A screw in the middle of this beam presses down the lid of a steam vessel; a post at each end holds the beam down.

Datum: beam centre x = 0; underside of the ends z = 0.
- Pivot, x = 195: two press-in bushes, 32 outside, whose flanges bear on faces 36 apart. A 10 mm stop pin sits 26 mm inward.
- Catch post, x = -195: 24 mm neck, head's underside at z = 36. It must enter from the rear as the beam swings.
- Screw nut: 32 × 40, its 42 mm flange bearing upward at z = 27; an M8 set screw from the front at z = 59. The 24 mm screw passes through.
- Lid's guide pin: 12 mm, x = 58, rising to z = 52.
- Raised lid parts: up to z = 20 within 50 mm of the centre.
- Above: 3 mm cover on M4 screws at x = ±48; wheel at z = 97.
- Load: 51 kN upward at the centre without yielding.
- 600 a year.

The moment at the middle is 51 000 × 390 / 4 = 5.0 kN m, just where the nut's bore weakens the beam. I make it 62 deep there and 60 wide. About 18 800 mm³ of section modulus remains, so it bears 265 MPa; S355 of this thickness yields at 335. At 50 wide it would reach about 400.

The beam arches: its ends are 36 thick to suit the posts, and the middle rises to clear the lifted lid. That side view is flame cut from 60 mm plate. Milling then adds the bores, the notch and the seats, those under the nut and on top of the ends sunk 1.5 mm.

The notch has a 12.5 radius and widens to 31 at its mouth to lead the post in. The set screw enters near the neutral plane, where bending stress is low. The guide pin has a 13.5 mm hole. Zinc protects the steel.

CAD program (OpenSCAD, mm):

```openscad
// Beam. The underside of its ends lies on z = 0.

$fn = 96;
eps = 0.01;

POST_X = 195;
BEAM_W = 60;
BEAM_Z = 845;
BEAM_END = 881;
BEAM_UNDER = 872;
BEAM_TOP = 934;
BEAM_X = POST_X + BEAM_W / 2;  // half length
SEAT = 1.5;  // depth of the milled seats
BEAM = [
    [40, BEAM_UNDER], [40, BEAM_UNDER - SEAT], [100, BEAM_UNDER - SEAT],
    [160, BEAM_Z], [BEAM_X, BEAM_Z], [BEAM_X, BEAM_END],
    [150, BEAM_END], [150, BEAM_END + SEAT], [60, BEAM_TOP]
];
NUT_D = 32;
NUT_H = 40;
NUT_SCREW_Z = 904;
SPINDLE_HOLE = 26;
BUSH_D = 32;
NOTCH_R = 12.5;
NOTCH_MOUTH = 31;
GUIDE_D = 12;
GUIDE_X = 58;
GUIDE_END = 902;
STOP_D = 10;
STOP_R = 26;
COVER_SCREW_X = 48;

EYE_R = 22;
BEAM_PLAN = [[-BEAM_X, BEAM_W / 2], [120, BEAM_W / 2], [POST_X, EYE_R]];
NOTCH = [
    [-POST_X - NOTCH_R, 0.5], [-POST_X + NOTCH_R, 0.5],
    [-POST_X + NOTCH_MOUTH - NOTCH_R, BEAM_W / 2 + 1],
    [-POST_X - NOTCH_R, BEAM_W / 2 + 1]
];

function reversed(points) = [for (i = [len(points) - 1 : -1 : 0]) points[i]];

// Drill for a hole of the given depth from a point on a face; it reaches as far outside.
module hole(place, d, depth, turn = [0, 0, 0]) {
    translate(place) rotate(turn) cylinder(d = d, h = 2 * depth, center = true);
}

module side_profile() {
    side = [for (p = BEAM) [p[0], p[1] - BEAM_Z]];
    polygon(concat(side, [for (p = reversed(side)) [-p[0], p[1]]]));
}

module plan_profile() {
    difference() {
        union() {
            polygon(concat([for (p = BEAM_PLAN) [p[0], -p[1]]], reversed(BEAM_PLAN)));
            translate([POST_X, 0]) circle(EYE_R);
        }
        polygon(NOTCH);
        translate([-POST_X, 0.5]) circle(NOTCH_R);
    }
}

module beam() {
    difference() {
        intersection() {
            rotate([90, 0, 0])
                linear_extrude(BEAM_W + 2 * eps, center = true) side_profile();
            translate([0, 0, -eps])
                linear_extrude(BEAM_TOP - BEAM_Z + 2 * eps) plan_profile();
        }
        hole([0, 0, 0], SPINDLE_HOLE, 100);
        hole([0, 0, 0], NUT_D, BEAM_UNDER - BEAM_Z + NUT_H + 1);
        hole([GUIDE_X, 0, 0], GUIDE_D + 1.5, GUIDE_END - BEAM_Z);
        hole([0, -BEAM_W / 2, NUT_SCREW_Z - BEAM_Z], 8, BEAM_W / 2, [90, 0, 0]);
        hole([POST_X, 0, 0], BUSH_D, 100);
        hole([POST_X - STOP_R, 0, 0], STOP_D, 100);
        for (s = [-1, 1]) {
            hole([s * COVER_SCREW_X, 0, BEAM_TOP - BEAM_Z], 4, 9);
            hole([s * COVER_SCREW_X, 0, BEAM_TOP - BEAM_Z], 3.3, 12);
        }
    }
}

beam();
```
